- The fixed outer gear round both planetary stages of a hand-held air tool.
- Datum: the shoulder in the steel nose housing on which it rests. Distances run back.
- Housing: 34 mm bore; the shoulder's opening is 30 mm. At 24 mm a flat washer presses on the gear with about 6 kN.
- Planets: three per stage, 18 teeth, module 0.6, 20 degrees, profile shift 0.16, 12.2 mm over the tips, centres 8.7 mm from the axis. One set runs from 0.4 to 11.4 mm, the other from 17.8 to 23.8 mm.
- Suns: 10 teeth in each stage.
- A 26.8 mm carrier turns between the sets.
- Torque: 23 N m leaves the gearbox and 0.9 N m enters, so 22 N m must pass into the housing, in either direction.
- Runs in grease. Cost matters.
- 4,000 a year.

Both planet sets have the same teeth and orbit, so one gear can serve them: 18 + 2 × 8.7 / 0.6 = 47 teeth. They run through the full 24 mm, and a single broach cuts them in one pass.

The heavier load is at the output stage. There the ring takes 23 × 47/57 = 19 N m, or 19 / (3 × 0.0141) = 450 N at each planet. I use 42CrMo4, turned, broached and then nitrided. Only 2.1 mm of wall stands behind the teeth, and nitriding distorts such a thin ring far less than quenching would. The outside is ground afterwards.

It is ground to 34.06 mm, a press fit of 0.06 mm in the housing. With the washer's 6 kN on its end, that holds the torque in both directions without a key. The ends are chamfered 0.5 mm to start the pressing.

The tooth tips stand on 27.4 mm, which clears the carrier by 0.3 mm all round.

CAD program (build123d, mm):

```python
"""Ring gear."""

from math import acos, cos, pi, radians, sin, tan
from build123d import *

MOTOR_D = 34
MODULE = 0.6
RING_TEETH = 47
BACKLASH = 0.03
PLANET_SHIFT = 0.16
RING_BORE, RING_LENGTH, RING_FIT = 27.4, 24, 0.06  # pressed in and clamped endwise


def rod(d, start, end, edge=0.3):
    """The outline of a plain round with broken edges."""
    return [(d - 2 * edge, start), (d, start + edge), (d, end - edge), (d - 2 * edge, end)]


def half_section(outline):
    """What lies between a turned outline and its axis."""
    rows = [(0, outline[0][1]), *outline, (0, outline[-1][1]), (0, outline[0][1])]
    with BuildSketch(Plane.XZ) as section:
        with BuildLine():
            for (d0, z0, *_), (d1, z1, *radius) in zip(rows, rows[1:]):
                if radius:
                    RadiusArc((d0 / 2, z0), (d1 / 2, z1), -radius[0])
                elif (d0, z0) != (d1, z1):
                    Line((d0 / 2, z0), (d1 / 2, z1))
        make_face()
    return section.sketch


def turn(outline, mode=Mode.ADD, at=Location()):
    revolve(at * half_section(outline), Axis.Z.located(at), mode=mode)


def gear_outline(teeth, shift, thinning=BACKLASH, tip_d=None, root_d=None):
    """Involute teeth, one of them on +x."""
    pressure = radians(20)
    tip = (tip_d or MODULE * (teeth + 2 + 2 * shift)) / 2
    root = (root_d or MODULE * (teeth - 2.5 + 2 * shift)) / 2
    base = MODULE * teeth / 2 * cos(pressure)
    heel = root + 0.3 * MODULE if root < base else root  # where the root's rounding begins
    half_at_base = (pi / 2 + 2 * shift * tan(pressure) - thinning / MODULE) / teeth + tan(pressure) - pressure
    radii = [max(root, base) + (tip - max(root, base)) * k / 4 for k in range(5)]
    flank = [(r, half_at_base - tan(acos(base / r)) + acos(base / r)) for r in radii]
    with BuildSketch() as sketch:
        with BuildLine():
            for k in range(teeth):
                def point(r, angle):
                    return r * cos(2 * pi * k / teeth + angle), r * sin(2 * pi * k / teeth + angle)
                foot, top = flank[0][1], flank[-1][1]
                for side in (-1, 1):
                    Spline([point(r, side * angle) for r, angle in flank])
                    if root < base:
                        Line(point(heel, side * foot), point(base, side * foot))
                ThreePointArc(point(tip, -top), point(tip, 0), point(tip, top))
                ThreePointArc(point(heel, foot), point(root, pi / teeth), point(heel, 2 * pi / teeth - foot))
        make_face()
    return sketch.sketch


def ring_teeth():
    return gear_outline(RING_TEETH, PLANET_SHIFT, -BACKLASH, MODULE * (RING_TEETH + 2.5 + 2 * PLANET_SHIFT), RING_BORE)


with BuildPart() as gear:
    turn(rod(MOTOR_D + RING_FIT, 0, RING_LENGTH, 0.5))
    extrude(ring_teeth(), RING_LENGTH, mode=Mode.SUBTRACT)

result = gear.part
```
